The last axis of a robot gets its drive from a motor behind the elbow, through a shaft inside a tube of 25 mm bore. It carries 25 Nm at peak and turns at up to 3,240 rpm; a gear of 81:1 follows. Distances run back from the front face of a mitre gear. The gear has a 17 mm bore with a keyway for a 5 × 5 × 18 key centred at 14 mm, and a washer over its front face. A 17 × 35 × 10 bearing at 28 to 38 mm holds the shaft endwise. An oil seal runs on 17 mm at 40 to 44 mm. Three 17 mm bearings steady the shaft near 411, 801 and 1,191 mm and go on from the rear, to be glued in place. The motor's coupling, with a spline of module 1 and 15 teeth, reaches from 1,553 to 1,577 mm and must allow sliding. Sixty a year.

All the neighbours want 17 mm, so the shaft is a plain C45 bar, sawn to 1,575 mm and ground. The front journal is 17.012 mm, tight in gear and bearing. The rest is 16.96 mm, so the steady bearings slide along it.

A spline of 15 teeth, module 1, is also 17 mm over its tips, and the bearings pass over it. Just ahead of the teeth a 12.4 mm neck lets the hob run out. That is the weakest section: 25 Nm gives 67 MPa in shear, modest for C45.

At 10 Nm the bar twists by about 1.4°, which is under 0.02° after the 81:1 gear.

The front ends 1 mm inside the gear, so that the washer and an M6 end screw press on the gear. A circlip groove at 38 mm stops the bearing from creeping back. The seal's track is hardened before grinding.

CAD program (CadQuery, mm):

```python
"""Inner shaft. z runs forward along it; the mitre gear's front face lies at z = 1393, so a distance back from that face is 1393 - z."""

import math
import cadquery as cq

FOREARM = 1615
PITCH = 1  # M6, coarse
TAP_DRILL = 5
DRILL_POINT = 140
FIT = 0.04  # off the diameter of pilots and sliding seats
SNUG = 0.012  # interference of a bearing's tight ring: on a k5 journal, in an N7 seat


def polar(radius, angle):
    return radius * math.cos(math.radians(angle)), radius * math.sin(math.radians(angle))


SHAFT6 = 17
SHAFT6_X = -183
SHAFT_EDGE = 0.4
KEY_WIDTH, KEY_LENGTH, KEY_SUNK = 5, 18, 3  # a parallel key, DIN 6885-1; sunk: its depth in the shaft
MODULE, TEETH, BACKLASH = 1, 15, 0.08  # the spline: involute teeth of 20 degrees, one of them on +x
SPLINE_LENGTH = 26
HOB_ROOM = 12
APEX_X = -202  # the apex of the mitre gear's cone, seen from z = FOREARM
MITRE_BACK = 48
MITRE_FRONT = 20
SHIM = 0.5
HOLLOW_WEB = (31, 1.5)
CIRCLIP = (16.2, 21, 1)
CLIP_PLAY = 0.1
INNER_SEAL = (17, 25, 4)
CROSS_BEARING = (17, 35, 10)
CROSS_INNER = MITRE_BACK + CROSS_BEARING[2]
END_THREAD = (6, 15)

APEX = FOREARM + APEX_X
WEB_BACK = CROSS_INNER + HOLLOW_WEB[1]
TUBE_END = WEB_BACK + SHIM  # from the apex back to the front end of the tube round this shaft
tight = APEX - TUBE_END - INNER_SEAL[2] - 2  # where the front journal begins
end = APEX - MITRE_FRONT - 1
key_at = APEX - (MITRE_FRONT + MITRE_BACK) / 2

pressure = math.radians(20)
pitch_r = MODULE * TEETH / 2
root = pitch_r - 1.25 * MODULE
tip = pitch_r + MODULE
foot = pitch_r * math.cos(pressure)  # the base circle


def half_angle(r):
    """Half a tooth's thickness at radius r, in degrees."""
    involute = lambda a: math.tan(a) - a
    return math.degrees((math.pi * MODULE / 2 - BACKLASH) / (2 * pitch_r) + involute(pressure) - involute(math.acos(min(foot / r, 1))))


def spline_gaps(z, length):
    """All that is cleared round the spline's teeth."""
    step = 360 / TEETH
    flank = [(r, half_angle(r)) for r in (foot + (tip - foot) * (k / 4) ** 2 for k in range(5))]
    spread = flank[0][1] + math.degrees(MODULE / 4 / root)  # under the base circle, the hob leaves a fillet
    fillet_r, fillet_angle = root + (foot - root) / 3, (2 * flank[0][1] + spread) / 3
    gaps = cq.Workplane("XY", origin=(0, 0, z)).circle(SHAFT6 / 2 + 1).moveTo(*polar(root, -spread))
    for middle in (step * k for k in range(TEETH)):
        rising = [polar(r, middle - half) for r, half in flank]
        falling = [polar(r, middle + half) for r, half in reversed(flank)]
        gaps = (
            gaps.threePointArc(polar(fillet_r, middle - fillet_angle), rising[0])
            .spline(rising[1:], includeCurrent=True)
            .lineTo(*falling[0])
            .spline(falling[1:], includeCurrent=True)
            .threePointArc(polar(fillet_r, middle + fillet_angle), polar(root, middle + spread))
            .lineTo(*polar(root, middle + step - spread))
        )
    return gaps.close().extrude(length)


def spun(points):
    """A body of revolution about z, from (radius, z) corners."""
    return cq.Workplane("XZ").polyline(points).close().revolve(360, (0, 0, 0), (0, 1, 0))


# The relief that the hob runs out into, just under the spline's root, with sloping ends: (radius, z)
low, neck_r, slope = SHAFT6_X + SPLINE_LENGTH, root - 0.05, 3 * MODULE
neck = [
    (neck_r + slope, low),
    (neck_r, low + slope),
    (neck_r, low + slope + HOB_ROOM),
    (neck_r + slope, low + 3 * slope + HOB_ROOM),
]

shaft = (
    cq.Workplane("XY", origin=(0, 0, SHAFT6_X))
    .circle((SHAFT6 - FIT) / 2)
    .extrude(tight - SHAFT6_X)
    .faces(">Z")
    .workplane()
    .circle((SHAFT6 + SNUG) / 2)
    .extrude(end - tight)
    .faces("<Z or >Z")
    .edges()
    .chamfer(SHAFT_EDGE)
)

# Spline and its relief
shaft = shaft.cut(spline_gaps(SHAFT6_X, neck[1][1] - SHAFT6_X + 1))
shaft = shaft.cut(spun([*neck, (SHAFT6, neck[-1][1]), (SHAFT6, neck[0][1])]))

# Keyseat
keyseat = (
    cq.Workplane("YZ", origin=(SHAFT6 / 2 - KEY_SUNK, 0, key_at))
    .slot2D(KEY_LENGTH, KEY_WIDTH, 90)
    .extrude(KEY_SUNK + 1)
)
shaft = shaft.cut(keyseat)

# Circlip
clip_low, clip_high = APEX - CROSS_INNER - CIRCLIP[2] - CLIP_PLAY, APEX - CROSS_INNER
clip_r, around_r = CIRCLIP[0] / 2, (SHAFT6 + 1) / 2
shaft = shaft.cut(spun([(clip_r, clip_low), (around_r, clip_low), (around_r, clip_high), (clip_r, clip_high)]))

# End thread
m, depth = END_THREAD
drilled = depth + 2 * PITCH
point = TAP_DRILL / 2 / math.tan(math.radians(DRILL_POINT / 2))
end_thread = spun([
    (0, end),
    (m / 2, end),
    (m / 2, end - depth),
    (TAP_DRILL / 2, end - depth),
    (TAP_DRILL / 2, end - drilled),
    (0, end - drilled - point),
])

result = shaft.cut(end_thread)
```
